- Window on top of a toy robot's head, over the infrared receiver. The handset must be heard from all sides, and the child should not see the electronics.
- Datum: the seat on which the part stands, square to the vertical axis.
- Receiver: a round head 2.9 mm across, rising through the seat to a half-round tip at 4.3 mm.
- Roof of the head: underside at 1.4 mm on the axis and 1.15 mm at 4.2 mm from it; outer face at 2.7 mm; hole 5.3 mm across. The roof is in two halves that close round the part.
- The robot's height limit lies 6.9 mm above the seat.
- Poked by fingers, and the first thing to land when the robot falls on its head.
- 100,000 a year.

It has to pass infrared, hide what is inside and take a blow. Polycarbonate in a black grade that lets infrared through does all three.

The shape is a thimble, 5.1 mm across with a round top, 5.4 mm high. That puts 2.7 mm above the roof, so light reaches the receiver's tip from every side. The bore is 3 mm, just over the receiver's head, and leaves a wall of 1.05 mm. I have the inside frosted, so that light from the side or from behind is scattered into the lens.

A flange 8.4 mm across and 1.05 mm thick is trapped under the roof when its halves close; nothing is glued, and a pull can't bring the dome out. The mould parts under the flange and is gated there, so the mark stays hidden. Bore and outside each widen by 0.05 mm a side toward the flange for release.

CAD program (CadQuery, mm):

```python
"""Crown dome. The receiver's cap: black to the eye and clear to infrared, and frosted inside, so that it scatters light from any side into the lens."""

import math

import cadquery as cq

CROWN_D, CROWN_TOP, CROWN_FLANGE_D, CROWN_Z, CROWN_WALL = 5.1, 108.5, 8.4, 103.1, 1.05

r, bore_r, rise = CROWN_D / 2, CROWN_D / 2 - CROWN_WALL, CROWN_TOP - CROWN_Z - CROWN_D / 2
c45 = math.sqrt(0.5)
dome = (
    cq.Workplane("XZ")
    .moveTo(0, rise + bore_r)
    .threePointArc((bore_r * c45, rise + bore_r * c45), (bore_r, rise))
    .lineTo(bore_r + 0.05, 0)
    .lineTo(CROWN_FLANGE_D / 2, 0)
    .lineTo(CROWN_FLANGE_D / 2, CROWN_WALL)
    .lineTo(r + 0.05, CROWN_WALL)
    .lineTo(r, rise)
    .threePointArc((r * c45, rise + r * c45), (0, rise + r))
    .close()
    .revolve(360, (0, 0, 0), (0, 1, 0))
)

result = dome
```
